The upper belt pulley of a lifter turns on a standing axle, and this is that axle. The pulley comes with two 6204 bearings, 20 mm bore and 28.6 mm across the inner rings, which measure 30 mm over both, with a 2 mm shoulder of the pulley between their outer rings. Measured back from the inner face of the housing's cover, the pulley's middle lies at 25 mm. The cover is 15 mm thick with a 25 mm bore. The housing's floor begins at 45 mm, is 5 mm thick and has an 18 mm bore, and a steel mount closes it behind. The cover must seat on the housing without the axle touching bottom. The belt pulls with 2,600 N at rest and 5,200 N at peak. One is needed per lifter, 120 a year.

Held only in the cover, the axle would be a cantilever, so I carry it at both ends. Treated as a point load between the two seats, 5,200 N gives about 69 N m, or 88 N/mm² in the 20 mm section. C45 takes that easily.

The steps follow the order of fitting. A 25.05 mm head is pressed into the cover up to a 28 mm collar. The collar is 10 mm long, sets the pulley's place and touches only the inner ring. The bearing seat is ground to 19.99 mm so that the rings slide on. A circlip groove leaves them 0.4 mm of float.

The 17.97 mm tail slips into the floor's bore. Its shoulder and its end each stand 0.5 mm clear, so the cover seats on the housing alone. The axle is turned in two chuckings, then ground on its three seats.

CAD program (CadQuery, mm):

```python
"""Idler axle, along z: the pulley's middle is at z = 0 and the cover's inner face at z = 25."""

import cadquery as cq

LEAD_IN = 0.5
BEARING_6204 = (20, 28.6, 47, 14)
SHOULDER_T = 2
AXLE_SEAT, IDLER_FLOAT = BEARING_6204[0] - 0.01, 0.4  # the standing inner rings slide on the axle, and float between collar and circlip
CIRCLIP_GROOVE_D, CIRCLIP_GROOVE_W, CIRCLIP_T = 19, 1.3, 1.2  # DIN 471 20
HOUSING_T = 50
HOUSING_FLOOR = 5
COVER_T = 15
AXLE_D, AXLE_PRESS, AXLE_COLLAR = 25, 0.05, 28
AXLE_TAIL, AXLE_PLAY, AXLE_END_PLAY = 18, 0.03, 0.5  # the tail's shoulder stands clear of the housing's floor, and its end of the mount
HOUSING_X = -HOUSING_T / 2
AXLE_SHOULDER = SHOULDER_T / 2 + BEARING_6204[3]
AXLE_END_Z = HOUSING_X + AXLE_END_PLAY
AXLE_TAIL_Z = AXLE_END_Z + HOUSING_FLOOR
CIRCLIP_Z = -AXLE_SHOULDER - IDLER_FLOAT - CIRCLIP_T


def turned(profile):
    """A solid of revolution about z through corners (radius, z)."""
    return cq.Workplane("XZ").polyline(profile).close().revolve(360, (0, 0), (0, 1))


def tube(outside, inside, z0, z1):
    return cq.Workplane("XY", origin=(0, 0, z0)).circle(outside / 2).circle(inside / 2).extrude(z1 - z0)


tail, seat, head = (AXLE_TAIL - AXLE_PLAY) / 2, AXLE_SEAT / 2, (AXLE_D + AXLE_PRESS) / 2
front = HOUSING_T / 2 + COVER_T
axle = turned([(0, AXLE_END_Z), (tail - LEAD_IN, AXLE_END_Z), (tail, AXLE_END_Z + LEAD_IN), (tail, AXLE_TAIL_Z),
               (seat - LEAD_IN, AXLE_TAIL_Z), (seat, AXLE_TAIL_Z + LEAD_IN), (seat, AXLE_SHOULDER),
               (AXLE_COLLAR / 2, AXLE_SHOULDER), (AXLE_COLLAR / 2, HOUSING_T / 2), (head, HOUSING_T / 2),
               (head, front - LEAD_IN), (head - LEAD_IN, front), (0, front)])
axle = axle.cut(tube(AXLE_COLLAR, CIRCLIP_GROOVE_D, CIRCLIP_Z, CIRCLIP_Z + CIRCLIP_GROOVE_W))

result = axle
```
